- Anchors a sprung glass pane to the sheet-steel frame of an oven door, one at the top and one at the bottom: 4,000 a year.
- Datum: door centre, on the inner side of its front sheet; x across, y up or down to the nearer edge, z toward the pane.
- Two shoulder screws at x = ±15, y = 181. Thread M5, 9.5 long; the 6 mm shoulders seat at z = 20.
- A spring 9 across stands round each shoulder on the same seat and pushes with 38 N.
- The frame's folded lip ends at y = 191, from z = 18.2 to 19.7. The part must tie the lip to the front sheet.
- The lower one also carries the pane, 40 N, about 19 beyond the seat.
- The door's visible face must stay unbroken.

The screws need a deep thread and a firm seat 20 mm above a thin sheet, so this is a solid block.

Its section follows from the frame. The seat asks for 20 mm of height. From the screws' line to the lip is 10 mm, and the same on the other side makes 20 mm of width. So it is a length of 20 × 20 square bar, sawn off, with no face to mill. S235 welds well to the door, both to the front sheet and to the edge of the lip. That closes the frame's open section just where the pane hangs.

At 44 mm long, each spring's seat ends 2.5 mm inside the block's end.

The M5 holes are blind, tapped 12 mm deep for a 9.5 mm thread and drilled 15. The last 5 mm stay solid, so nothing shows on the door's face. They are drilled and tapped after welding, so the heat cannot pull them out of line or spoil the threads.

The part in FreeCAD (millimetres):

```python
"""Spring block. Welded to the door's front sheet and to the edge of the frame's lip, it closes the frame's section where the pane hangs.
Here the origin is the middle of the screws' seat, and z points away from the pane: the front sheet lies at z = 20."""

import FreeCAD as App
import Part
from FreeCAD import Vector

DOOR_H = 406
DOOR_LIP = 12
SPRINGS = (30, 362)
SPRING_BLOCK_L, SPRING_BLOCK_W, SPRING_BLOCK_H = 44, DOOR_H - 2 * DOOR_LIP - SPRINGS[1], 20
SPRING_TAP, SPRING_TAP_L, SPRING_DRILL, SPRING_DRILL_L = 5, 12, 4.2, 15  # blind M5 holes for the shoulder screws, whose threads are 9.5 long

block = Part.makeBox(SPRING_BLOCK_L, SPRING_BLOCK_W, SPRING_BLOCK_H, Vector(-SPRING_BLOCK_L / 2, -SPRING_BLOCK_W / 2, 0))
for x in (-SPRINGS[0] / 2, SPRINGS[0] / 2):
    block = block.cut(Part.makeCylinder(SPRING_DRILL / 2, SPRING_DRILL_L, Vector(x, 0, 0)))
    block = block.cut(Part.makeCylinder(SPRING_TAP / 2, SPRING_TAP_L, Vector(x, 0, 0)))

result = block
Part.show(result)
```
